A home robot's face is a dark front that lets lights behind it shine through and holds both eyes and a circuit board; 1,000 are needed a year. From the centre of the ball-shaped head, 43 mm in radius with 2 mm walls, y pointing back and z up, the opening runs from z = -22.8 to an upper edge, on the removable crown, that rises from about z = 2 at the sides to about 16.5 in the middle, and ends at y = -10; round ear pieces of 16.1 mm radius, centred at z = -6.2, cut into both sides. The eyes are 23.4 mm inserts with 26.4 mm flanges, pushed in from behind on axes turned 30.5° outward and 10° down, and the 1.6 mm board has its front at y = -25.6 and 2.4 mm holes at x = 0, z = 1 and -13, the upper one to be within a driver's reach from behind when the crown is off. A 3 mm post for a cable stands 5 mm behind the board at x = 0 and ends at z = 4.

Lights must show while the board stays hidden, so the visor is smoked polycarbonate. It is moulded as a 2 mm piece of the ball, flush with the head, with a gap of 0.1 mm all round. The adhesive goes only where the visor meets the head's lower shell; the edge under the crown stays dry, so that the crown lifts off.

The eye openings are 23.6 mm across, so the inserts slip in from behind and stop on their flanges. Outside, a dished rim about 29 mm across and 0.7 mm deep frames each eye. The eyes' axes lie well off the mould's direction, so the steel shuts on a slant in each opening.

Two posts, 13 to 15 mm long, reach back to the board. The upper has a hole for one 2.2 mm screw, because that is where a driver gets in with the crown off, once the cable's post behind the board is shorter. At z = 4 that post reaches 3 mm above the screw's axis and bars the way. The designer of the bracket on which it stands is asked to end it at z = -2, 6 mm lower, and to move its cable tie down with it. That leaves 3 mm under the axis, where a 3 mm blade takes 1.5. The cable still rises behind the screw, and is bent aside for the driver. The lower ends in a 2.2 mm peg, which stops the board from turning, so a second screw is not needed.

Solid posts would be 4.8 to 4.9 mm thick where they meet the 2 mm wall, and would leave sink marks in the middle of the face. So the upper post's hole goes 15 mm deep, almost to the wall, and the lower post is a cross of two ribs, 1.2 mm thick at the wall. It stays a cross right to the tip of its peg, because a round peg on it would lock it in the mould. The upper post is a tube with a 1.7 mm wall, which may still show faintly.

The model, in FreeCAD:

```python
"""Visor."""

import math
import FreeCAD as App
import Part
from FreeCAD import Vector

WALL = 2.0  # large shells
BOND = 0.1  # room for the adhesive round a bonded piece
MOULD_PLAY = 0.2
BOTH = (1, -1)
HEAD_R = 43
VISOR_BOTTOM, VISOR_BACK = -22.8, -10
VISOR_TOP = ((45, 0.5, 0), (36, 3.8, 30), (26, 9, 30), (14, 14.6, 30), (0, 17.6, 30))  # x, z, corner; mirrored
EAR_Z = -6.2
EAR_HOLE = 16.2
EYE_TURN, EYE_DIP, EYE_R, EYE_SOCKET = 30.5, 10, 11.8, 14.6
PILOT = {2.2: 1.75, 2.6: 2.05}  # at the mouth
CLEAR = {2: 2.2, 2.2: 2.4, 2.6: 2.9}
BOARD = 1.6
HEAD_BOARD_Y = -25.6
HEAD_BOARD_Z = -6
HEAD_BOARD_HOLES = 14
X = Vector(1, 0, 0)
Y = Vector(0, 1, 0)
Z = Vector(0, 0, 1)


def tan(degrees):
    return math.tan(math.radians(degrees))


def mirrored(half):
    """A whole outline from its +x half, counter-clockwise."""
    return (*half, *((-x, *rest) for x, *rest in reversed(half) if x))


def rounded(corners, y, inset=0.0):
    """The wire round corners (x, z, radius), counter-clockwise from the front, moved in by inset."""
    spots = [Vector(x, y, z) for x, z, _ in corners]
    ends, edges = [], []
    for k, (_, _, r) in enumerate(corners):
        back = (spots[k - 1] - spots[k]).normalize()
        on = (spots[(k + 1) % len(spots)] - spots[k]).normalize()
        half, middle = back.getAngle(on) / 2, (back + on).normalize()
        convex = math.copysign(1, -on.cross(back).y)
        tip = spots[k] + middle * (convex * inset / math.sin(half))
        r = max(r - convex * inset, 0.3) if r else 0
        ends.append((tip + back * (r / math.tan(half)), tip + middle * (r / math.sin(half) - r), tip + on * (r / math.tan(half))))
    for (a, m, b), (following, _, _) in zip(ends, ends[1:] + ends[:1]):
        if (a - b).Length > 1e-6:
            edges.append(Part.Arc(a, m, b).toShape())
        edges.append(Part.LineSegment(b, following).toShape())
    return Part.Wire(edges)


def prism(corners, start, end, inset, draft):
    """An outline in x and z, drawn from start to end, measured toward -y; draft narrows it toward end."""
    wires = [rounded(corners, -h, inset + abs(h - start) * tan(draft)) for h in (start, end)]
    return Part.makeLoft(wires, True, True)


def rod(at, way, d, length, draft):
    """A round pin from a point; draft widens it on its way."""
    return Part.makeCone(d / 2, d / 2 + length * tan(draft), length, at, way)


def boss(at, way, d, length):
    return rod(at, way, 2 * d, length, 0.9)


def pilot(at, way, d, depth):
    return rod(at, way, PILOT[d], depth, -0.7)


def visor_zone(inset=0.0):
    return prism(mirrored(((VISOR_TOP[0][0], VISOR_BOTTOM, 0), *VISOR_TOP)), inset - VISOR_BACK, 50, inset, 0.8)


def ear_rod(side, r, start=33):
    return Part.makeCylinder(r, 40, Vector(side * start, 0, EAR_Z), X * side)


def eye_placement(side):
    return App.Placement(Vector(0, 0, 0), App.Rotation(Z, side * EYE_TURN) * App.Rotation(X, 90 + EYE_DIP))


def head_board_spots():
    return [Vector(0, HEAD_BOARD_Y, HEAD_BOARD_Z + s * HEAD_BOARD_HOLES / 2) for s in BOTH]


def eye_socket():
    rim, floor = math.sqrt(HEAD_R**2 - EYE_SOCKET**2), math.sqrt((HEAD_R - 0.7) ** 2 - EYE_R**2)
    outline = ((0, 36), (EYE_R, 36), (EYE_R, floor), (EYE_SOCKET - 0.6, rim - 0.5), (EYE_SOCKET + 1, rim + 1), (0, HEAD_R + 3), (0, 36))
    profile = Part.Face(Part.makePolygon([Vector(x, 0, z) for x, z in outline]))
    return profile.revolve(Vector(0, 0, 0), Z, 360)


def peg_post(at):
    """The post that ends in the peg: a cross of two ribs right to its tip, 1.2 thick at the wall, against sink marks."""
    half, reach, z = 0.6, 3, at.z
    cross = ((half, z - reach, 0), (half, z - half, 0), (reach, z - half, 0), (reach, z + half, 0), (half, z + half, 0), (half, z + reach, 0))
    post = boss(at, -Y, 2.2, 20).fuse(rod(at, Y, CLEAR[2.2] - MOULD_PLAY, BOARD + 0.6, -1))
    post.rotate(at, Y, 45)  # the seams fall between the ribs
    return post.common(prism(mirrored(cross), 40, 20, 0, 0.6))


screwed, pegged = head_board_spots()  # the upper post takes the screw, the lower one ends in the peg
room = Part.makeSphere(HEAD_R - WALL).cut([boss(screwed, -Y, 2.2, 20), peg_post(pegged)])

visor = Part.makeSphere(HEAD_R).common(visor_zone(BOND))
ears = [ear_rod(s, EAR_HOLE) for s in BOTH]
eyes = [eye_socket().transformed(eye_placement(s).toMatrix()) for s in BOTH]
visor = visor.cut([room, *ears, *eyes])
visor = visor.cut(pilot(screwed, -Y, 2.2, 15))  # almost to the wall, so that the post's root is a tube

result = visor
Part.show(result)
```
